- One half of the body of a pressure-washer gun, split on the gun's mid-plane. It is the user's grip, trigger guard and barrel cover.
- Datum: the front face of the brass valve block, on the barrel's axis.
- Block: 46 mm long, 19.05 mm wide, from 9.5 mm above to 47.65 mm below the axis.
- Steel pipes of 13.5 mm run forward along the axis, and down from 32 mm behind the datum to a hose fitting that starts 205 mm below the axis.
- The front end, 393 to 408 mm ahead, runs inside a turning collar of 31.6 mm bore.
- Trigger: 12 mm thick, on a 4 x 20 mm pin, 13 mm ahead and 14 mm below. It leaves the shell through the underside, where it is 14 mm from front to back, and swings 8 degrees to the rear; the shell stops it both ways. The pin loads the two halves with 190 N together.
- The halves must come apart for repair.
- Wet use, drops onto concrete; 50,000 a year.

Drops and a loaded pivot call for a tough, stiff plastic, so the shell is moulded in PA6-GF30. It parts at its flat rim and is gated at the rear end.

Outer walls are about 2.5 mm, with draft, and the grip is 15 mm deep in this half. That leaves 3 mm beside the valve block. The pipes carry the block: thin ribs, 1.2 mm thick, hold them in 13.6 mm channels along the barrel and down the grip. The ribs also stiffen the long barrel without causing sink marks.

The trigger pin enters a boss. Half of 190 N on 4 x 3.7 mm of nylon is 6.4 MPa. The boss stops 6.3 mm from the mid-plane, so the trigger turns freely.

Three 3.5 mm tapping screws close the halves. Two have their heads here, sunk in 7.6 mm wells, and the third bites into a 2.9 mm pilot hole. The guard is part of the moulding and ties the grip's foot to the barrel. The front end is 31 mm across, which clears the collar.

The model, in FreeCAD:

```python
"""Near shell.

The origin is on the barrel's axis, 393 mm ahead of the valve block's front face (BLOCK_X).
X runs to the rear, Y up, and Z from the mid-plane out into this half.
"""

from math import atan2, copysign, cos, radians, tan

import FreeCAD as App
import Part
from FreeCAD import Vector

WALL = 2.5
BARREL_R = 16
PIPE_D = 13.5
BARREL = [(-15, 15.5), (10, 15.5), (120, 18.5), (215, BARREL_R), (345, BARREL_R), (375, 8)]  # place, radius
STOCK = [(331.5, 14, 10), (375, 40, 70), (425, 38, 45), (456, 8, 14), (456, -30, 14), (443, -44, 12), (447, -115, 200), (445, -176, 10),
         (455, -186, 9), (448, -202, 9), (415.3, -202, 9), (415.3, -160, 100), (411, -54, 6), (346, -54, 9), (331.5, -34, 10)]
GUARD = [(349, -40, 4), (341, -125, 200), (352, -202, 30), (430, -200, 4), (430, -40, 4)]
GUARD_WINDOW = [(364, -30, 1), (352, -125, 190), (361, -190, 20), (440, -188, 1), (440, -30, 1)]
STOCK_HALF, STOCK_EDGE, GUARD_HALF, GUARD_EDGE = 15, 8, 9, 3.5
GUN_SCREWS, SCREW_SEAT = [(445.5, 0, 1), (358, -35, 1), (441, -189, -1)], 5  # place and side of the head
TRIGGER_AT = (380, -14)
TRIGGER_T = 12
TRIGGER_PIN = (4, 20)
BLOCK_X = 393
FEED_X = 32

X, Y, Z = Vector(1, 0, 0), Vector(0, 1, 0), Vector(0, 0, 1)


def sketch(corners, inset=0, z=0):
    """A closed wire through counterclockwise corners (x, y, radius), moved in by the inset."""
    points = [Vector(x, y, z) for x, y, _ in corners]
    arcs = []
    for i, (point, (_, _, radius)) in enumerate(zip(points, corners)):
        before = (point - points[i - 1]).normalize()
        after = (points[(i + 1) % len(points)] - point).normalize()
        half_turn = atan2(before.cross(after).z, before.dot(after)) / 2
        length = radius * tan(abs(half_turn))
        depth = copysign(radius, half_turn) * (1 / cos(half_turn) - 1)
        inward = Z.cross(before + after).normalize()
        arcs.append((
            point - before * length + Z.cross(before) * inset,
            point + inward * (depth + inset),
            point + after * length + Z.cross(after) * inset,
        ))
    edges = []
    for i, (start, middle, end) in enumerate(arcs):
        edges.append(Part.Arc(start, middle, end).toShape())
        edges.append(Part.LineSegment(end, arcs[(i + 1) % len(arcs)][0]).toShape())
    return Part.Wire(edges)


def slab(corners, height, draft, inset=0):
    """An outline extruded up from the XY plane, narrowing by the draft."""
    top_inset = inset + height * tan(radians(draft))
    return Part.makeLoft([sketch(corners, inset), sketch(corners, top_inset, height)], True, True)


def block(x, y, length, width, height, draft):
    """A rectangle around (x, y) extruded up from the XY plane, narrowing by the draft."""
    wires = []
    for z in (0, height):
        dx = length / 2 - z * tan(radians(draft))
        dy = width / 2 - z * tan(radians(draft))
        wires.append(Part.makePolygon([
            Vector(x - dx, y - dy, z),
            Vector(x + dx, y - dy, z),
            Vector(x + dx, y + dy, z),
            Vector(x - dx, y + dy, z),
            Vector(x - dx, y - dy, z),
        ]))
    return Part.makeLoft(wires, True, True)


def rod(d, start, end, draft, at=(0, 0)):
    """A round bar along Z that narrows from start to end by the draft."""
    height = abs(end - start)
    end_r = d / 2 - height * tan(radians(draft))
    direction = Z if end > start else Z * -1
    return Part.makeCone(d / 2, end_r, height, Vector(at[0], at[1], start), direction)


def top_edges(shape):
    """The edges of the highest face."""
    return max(shape.Faces, key=lambda f: f.CenterOfMass.z).Edges


def shell_body(inset):
    """Half the gun's outside, or the room in it."""
    rows = [(x + inset * (k == 0), r - inset) for k, (x, r) in enumerate(BARREL)]
    outline = [(rows[0][0], 0), *rows, (rows[-1][0], 0), (rows[0][0], 0)]
    profile = Part.Face(Part.makePolygon([Vector(x, r, 0) for x, r in outline]))
    barrel = profile.revolve(Vector(0, 0, 0), X, 180)

    stock = slab(STOCK[::-1], STOCK_HALF - inset, draft=1.5, inset=inset)
    stock = stock.makeFillet(STOCK_EDGE - inset, top_edges(stock))

    guard = slab(GUARD, GUARD_HALF - inset, draft=1.5, inset=inset)
    guard = guard.cut(slab(GUARD_WINDOW, GUARD_HALF, draft=-1.5, inset=-inset))
    edges = [e for e in top_edges(guard) if e.CenterOfMass.y < -60 and e.CenterOfMass.x < 420]
    guard = guard.makeFillet(GUARD_EDGE - inset, edges)

    # the oval swell on the cheek
    center = Vector(392, 0, STOCK_HALF - 4 - inset)
    low = Part.Ellipse(center, 38 + 5 - inset, 19 + 5 - inset)
    high = Part.Ellipse(center + Z * 6.5, 38 - inset, 19 - inset)
    swell = Part.makeLoft([Part.Wire(low.toShape()), Part.Wire(high.toShape())], True)
    swell.rotate(center, Z, -10)

    return barrel.fuse(stock).fuse(guard).fuse(swell).removeSplitter()


side = 1

pipe_x, ceiling = BLOCK_X + FEED_X, STOCK_HALF - WALL

# ribs and screw posts
inside = [block(x, 0, 1.2, 40, 20, -0.6) for x in (10, 110, 210, 310)]
inside += [block(pipe_x + 5, y, 50, 1.2, 20, -0.6) for y in (-70, -150)]
for x, y, head in GUN_SCREWS:
    inside.append(rod(11 if head == side else 7, 0, 20, -0.6, at=(x, y)))
inside.append(rod(8, TRIGGER_T / 2 + 0.3, 20, -0.6, at=TRIGGER_AT))

body = shell_body(0).cut(shell_body(WALL).cut(inside))

for x, y, head in GUN_SCREWS:
    if head == side:
        # Wells for the screw heads.
        body = body.cut(rod(7.6, 20, SCREW_SEAT, 1, at=(x, y)))
        body = body.cut(rod(3.9, 0, SCREW_SEAT, 0.6, at=(x, y)))
    else:
        body = body.cut(rod(2.9, 0, ceiling - 0.5, 0.6, at=(x, y)))

# trigger pin
body = body.cut(Part.makeCylinder(TRIGGER_PIN[0] / 2, TRIGGER_PIN[1] / 2 + 0.2, Vector(*TRIGGER_AT, 0)))
body = body.cut(rod(3.2, 0, STOCK_HALF, 0.6, at=TRIGGER_AT))

# pipes along the barrel and down the grip
body = body.cut(Part.makeCylinder((PIPE_D + 0.1) / 2, BLOCK_X + 30, Vector(-30, 0, 0), X))
body = body.cut(Part.makeCylinder((PIPE_D + 0.1) / 2, 160, Vector(pipe_x, -50, 0), Y * -1))

# trigger slot
body = body.cut(block(TRIGGER_AT[0] + 4.5, -54, 24, 12, TRIGGER_T / 2 + 0.5, 1))

result = body.removeSplitter()
Part.show(result)
```
